- 400,000 a year, two for each walking toy robot. The link keeps a boot's sole level while the thigh beside it swings 11.5 degrees each way.
- Datum: the upper rod's axis in the leg's middle plane.
- Upper rod: 3.5 mm steel, fixed to the body. It comes from the body's side and ends 1.5 mm past the middle plane, its last 0.8 mm pointed.
- Lower pin: 2 mm steel, parallel, 26 mm below. The boot's bosses leave 4.7 mm between them, centred on the middle plane.
- The link hangs inside a hollow thigh. A slot 6.6 mm wide in the thigh's inner wall, 6 to 7 mm from the middle plane, lets the rod in. The body's side is 7.6 mm from that plane.
- The leg is closed first, then pushed blind onto the rod.
- Load along the link: up to 112 N in compression and 83 N in tension.

The rod ends only 1.5 mm past the middle plane, so a plain eye would barely hold it. I extend the upper eye toward the body as a 5.8 mm sleeve that ends 6.3 mm from that plane. A funnel at its mouth catches the rod's point up to 1.4 mm off the axis. The sleeve enters the thigh's slot by only 0.3 mm, though, and the play on the lower pin lets the link's top lean 1.1 mm, so the slot alone doesn't keep it in line. The closed leg must be held with its inner side down, so that the link's weight leans the sleeve into the slot. There it can still slide 2.3 mm either way along the slot as the boot tips, which is more than the funnel catches. The sole must therefore be held within 5 degrees of square to the body, which keeps that slide to 0.8 mm. Once the sleeve is seen to stand in the slot and the sole is held so, the leg can be pushed on without seeing the joint.

Between the eyes the link is an I-section, 4.4 × 4.4 mm with a 1.6 mm web and 1.3 mm flanges. Its 14.3 mm² carry 112 N at 8 MPa. The rod bears about 2 mm off the middle plane, which adds 112 × 2 / 8.7 = 26 MPa. Injection-moulded ABS should take that rare load, which is still to be tested, and the pockets avoid a thick core that would sink.

The eyes are 6.8 and 5.8 mm across, with bores 0.15 mm over rod and pin. The bores widen from the middle outward, so both mould halves release. At 4.4 mm thick, the link keeps 0.15 mm to each of the boot's bosses.

The part in build123d (millimetres):

```python
"""Rear link. An I-section; its sleeve points along +Z, toward the body."""

import math
from build123d import *

CORE_DRAFT = 0.6  # of sleeve and pockets
FAR = 30  # reaches well past the link
RUN = 0.15
SHAFT_D = 2
ROD_D = 3.5
THIGH_L = 26
LINK_T, LINK_W, LINK_WEB, LINK_FLANGE, LINK_EYES = 4.4, 4.4, 1.6, 1.3, (6.8, 5.8)
LINK_SLEEVE_D, LINK_SLEEVE_END, LINK_FUNNEL = 5.8, 6.3, 0.5  # the upper eye reaches into the thigh's slot to meet its rod


def rod(x, y, z0, z1, d, draft=0.0):
    """A round along Z, d across at z0; it narrows toward z1 by the draft."""
    plane, long = Plane((x, y, z0), x_dir=(1, 0, 0), z_dir=(0, 0, z1 - z0)), abs(z1 - z0)
    return Solid.make_cone(d / 2, d / 2 - long * math.tan(math.radians(draft)), long, plane) if draft else Solid.make_cylinder(d / 2, long, plane)


def rect(x0, x1, y0, y1):
    (x0, x1), (y0, y1) = sorted((x0, x1)), sorted((y0, y1))
    return [(x0, y0), (x1, y0), (x1, y1), (x0, y1)]


def outline(points, grow=0.0, radius=0.0):
    """A closed outline through the points, moved outward by grow, with round corners."""
    corners = [Vector(p) for p in points]
    if sum(a.cross(b).Z for a, b in zip(corners, corners[1:] + corners[:1])) < 0:
        corners.reverse()
    ways = [(b - a).normalized() for a, b in zip(corners, corners[1:] + corners[:1])]
    moved = [p + Vector(a.Y + b.Y, -a.X - b.X) * (grow / (1 + a.dot(b))) for p, a, b in zip(corners, ways[-1:] + ways, ways)]
    face = Face(Wire.make_polygon(moved))
    return (face.fillet_2d(radius, face.vertices()) if radius else face).outer_wire()


def prism(points, z0, z1, draft=CORE_DRAFT, grow=0.0, radius=0.0):
    """An outline at z0 drawn to z1; it narrows on the way by the draft."""
    start = outline(points, grow, radius).moved(Pos(0, 0, z0))
    if not draft:
        return Solid.extrude(Face(start), (0, 0, z1 - z0))
    return Solid.make_loft([start, outline(points, grow - abs(z1 - z0) * math.tan(math.radians(draft)), radius).moved(Pos(0, 0, z1))], ruled=True)


with BuildPart() as link:
    with BuildSketch():
        with Locations((0, -THIGH_L / 2)):
            Rectangle(LINK_W, THIGH_L)
        for y, d in zip((0, -THIGH_L), LINK_EYES):
            with Locations((0, y)):
                Circle(d / 2)
    extrude(amount=LINK_T / 2, both=True)
    add(rod(0, 0, LINK_T / 2, LINK_SLEEVE_END, LINK_SLEEVE_D + 0.1, CORE_DRAFT))
    add([prism(rect(LINK_FLANGE - LINK_W / 2, LINK_W / 2 - LINK_FLANGE, 3.5 - THIGH_L, -4), s * LINK_WEB / 2, s * LINK_T, -CORE_DRAFT, radius=0.6) for s in (1, -1)], mode=Mode.SUBTRACT)
    add([rod(0, y, 0, z, d + RUN, -0.5) for y, d in ((0, ROD_D), (-THIGH_L, SHAFT_D)) for z in (-FAR, FAR)], mode=Mode.SUBTRACT)
    add(rod(0, 0, LINK_SLEEVE_END, LINK_SLEEVE_END - 1.5, ROD_D + RUN + 2 * LINK_FUNNEL + 0.1, 25), mode=Mode.SUBTRACT)

result = link.part
```
